Join a drone's landing leg to its skid. Both are tubes of 15.875 mm with a 1.5 mm wall, at right angles, with their axes crossing. The leg ends 11 mm from the skid's axis. The skid runs on through the joint and has a 3.4 mm cross hole there, square to both tubes. The leg has no hole at this end.

A hard landing presses the leg down with 650 N; in the air the joint carries just the skid. The skid must neither turn nor slide. The ground is 14 mm below the skid's axis, and the leg leans 26 degrees. Foam on the skid starts 38 mm to one side of the joint, and another fitting on the leg starts at 100 mm. Legs are replaced in the field with a hex key. Mud, fertiliser and spray are normal; 8,000 a year.

Fertiliser and 8,000 pieces a year point to a moulding, and the landing load to a stiff one: PA6 with 30% glass.

The skid runs through a sleeve 30 mm long with 3 mm walls. An M3 screw through sleeve and skid stops both turning and sliding. The sleeve's underside is 11 mm below the axis, 3 mm off the ground.

The leg stands 27 mm deep in a second sleeve, on a solid floor. There 650 N on the tube's end of 68 mm² is under 10 MPa. Only the skid's weight pulls it out, so a clamp is enough and the leg needs no hole: two slits, 16 mm long, and two M3 screws.

All three screws are parallel, square to both tubes; the skid's goes in from the side opposite to the clamp's two. The mould opens along them and forms their holes and nut pockets, and slides form the two seats and the slits. The pockets hold the nuts, so a hex key alone frees the leg.

CAD program (CadQuery, mm):

```python
"""Skid tee. The origin is where the tubes' axes cross; z runs up the leg, so it leans 26 degrees from upright, and y runs along the skid."""

import math
import cadquery as cq

DRAFT = 1.5
M3_CLEAR = 3.4
LEG_D = 15.875
LEG_FROM = 11
CLAMP_WALL, CLAMP_PLAY, SLIT, SLIT_L = 3, 0.2, 1.5, 16
EAR_D, EAR_H, EAR_OUT, EAR_IN = 9.5, 5.5, 4.7, 5.5  # clamp ears: across, to each side of the slit, screw from the tube and from the mouth
NUT_AF, NUT_SUNK, CROSS_H = 5.7, 2, 11.2
TEE_L, TEE_MOUTH = 30, 38


def tan(degrees):
    return math.tan(math.radians(degrees))


def screw_boss(place, d, high):
    """A boss along x, drafted to both sides of its middle."""
    end = d / 2 - high * tan(DRAFT)
    return (
        cq.Workplane("XY", origin=place)
        .polyline([(-high, 0), (-high, end), (0, d / 2), (high, end), (high, 0)])
        .close()
        .revolve(360, (0, 0), (1, 0))
    )


def hexagon(across_flats, corner):
    """The corners of a nut's outline, the first of them at the angle given."""
    r = across_flats / 2 / math.cos(math.radians(30))
    angles = [math.radians(corner + 60 * i) for i in range(6)]
    return [(r * math.cos(a), r * math.sin(a)) for a in angles]


def nut_pocket(floor, deep, corner):
    """A pocket along x from the middle of its floor, with a corner of the nut at an angle from y."""
    return (
        cq.Workplane("YZ", origin=floor)
        .polyline(hexagon(NUT_AF, corner))
        .close()
        .workplane(offset=deep)
        .polyline(hexagon(NUT_AF + 2 * abs(deep) * tan(DRAFT), corner))
        .close()
        .loft(ruled=True)
    )


def screw_hole(place, high):
    return cq.Workplane("YZ", origin=place).circle(M3_CLEAR / 2).extrude(high + 1, both=True)


def seat_core(plane, d, depth):
    """A tube's seat from its mouth at y = 0 of the plane, with a lead-in."""
    r = (d + CLAMP_PLAY) / 2
    return (
        cq.Workplane(plane)
        .polyline([(0, 0), (r + 0.5, 0), (r, 0.8), (r, depth), (0, depth)])
        .close()
        .revolve(360, (0, 0), (0, 1))
    )


TEE_CLAMP = cq.Plane(origin=(0, 0, TEE_MOUTH), xDir=(1, 0, 0), normal=(0, 1, 0))
TEE_SEAT = cq.Plane(origin=(0, -TEE_L / 2, 0), xDir=(1, 0, 0), normal=(0, 0, 1))
TEE_CROSS = (0, 0, 0)

ears = [(0, side * (LEG_D / 2 + EAR_OUT), TEE_MOUTH - EAR_IN) for side in (1, -1)]

# sleeves and bosses
tee = cq.Workplane("XZ").circle((LEG_D + 0.2) / 2 + CLAMP_WALL).extrude(TEE_L / 2, both=True)
tee = tee.union(cq.Workplane("XY").circle(LEG_D / 2 + CLAMP_WALL).extrude(TEE_MOUTH))
for ear in ears:
    tee = tee.union(screw_boss(ear, EAR_D, EAR_H))
tee = tee.union(screw_boss(TEE_CROSS, EAR_D, CROSS_H))

# tube seats, and the slit across the leg's clamp
slit = (
    cq.Workplane(TEE_CLAMP)
    .polyline([(-SLIT / 2, 0), (SLIT / 2, 0), (SLIT / 2 - 0.15, SLIT_L), (0.15 - SLIT / 2, SLIT_L)])
    .close()
    .extrude(LEG_D / 2 + EAR_OUT + EAR_D / 2 + 1, both=True)
)
tee = (
    tee.cut(seat_core(TEE_SEAT, LEG_D, TEE_L))
    .cut(seat_core(TEE_CLAMP, LEG_D, TEE_MOUTH - LEG_FROM))
    .cut(slit)
)

# a hole for each M3 screw, with a pocket that holds its nut
for _, y, z in ears:
    tee = tee.cut(screw_hole((0, y, z), EAR_H))
    tee = tee.cut(nut_pocket((EAR_H - NUT_SUNK, y, z), NUT_SUNK + 1, 90))
tee = tee.cut(screw_hole(TEE_CROSS, CROSS_H))
tee = tee.cut(nut_pocket((NUT_SUNK - CROSS_H, 0, 0), -NUT_SUNK - 1, 0))

result = tee
```
